The bolted cover of an outdoor, oil-filled transformer tank needs a seal between two steel faces that are left as welded, because at about 2,450 by 1,040 mm they are too large to machine. Measured outward from the outer faces of the tank walls, which stand 2,290 by 880 mm, the flat rim is 80 mm wide, the 14 mm bolt holes are centred at 45 mm and welded stop bars 6 mm high begin at 62 mm; inward, the top of the 8 mm wall is flush with the rim. The seal must hold mineral oil at up to 100 °C and 0.55 bar, full vacuum during filling and frost of -25 °C, and 40 are needed a year.

The faces are not machined, so the seal has to follow their unevenness. I make it 8 mm thick and let the cover come down on the 6 mm stops, which squeezes it by 2 mm, or 25 %. Nitrile rubber stands the hot oil, and the frame is cut from sheet.

The band is 30 mm wide and lies wholly inside the bolts, so it needs no bolt holes that could leak. Rubber keeps its volume, so under the cover the band grows to 30 × 8 / 6 = 40 mm, about 5 mm to each side. Its outer edge then lies 35 mm from the wall's outer face, clear of the bolt holes, which begin at 38 mm. Its inner edge stays on the 8 mm wall top.

The outer corners have a radius of 30 mm and the inner ones 5 mm, which keeps the band close to its full width round each corner.

CAD program (build123d, mm):

```python
"""Cover gasket."""

from build123d import *

TANK_L = 2290
TANK_W = 880
COVER_GASKET_W, COVER_GASKET_T = 30, 8


def pierce(holes):
    """Round holes (x, y, diameter) in the sketch at hand."""
    for diameter in {h[2] for h in holes}:
        with Locations(*[h[:2] for h in holes if h[2] == diameter]):
            Circle(diameter / 2, mode=Mode.SUBTRACT)


length = TANK_L + 2 * COVER_GASKET_W
width = TANK_W + 2 * COVER_GASKET_W
thickness = COVER_GASKET_T
holes = ()
corner = 30
window = (TANK_L, TANK_W, 5)

with BuildPart() as part:
    with BuildSketch() as sketch:
        Rectangle(length, width)
        if corner:
            fillet(sketch.vertices(), corner)
        if window:
            RectangleRounded(*window, mode=Mode.SUBTRACT)
        pierce(holes)
    extrude(amount=thickness)

result = part.part
```
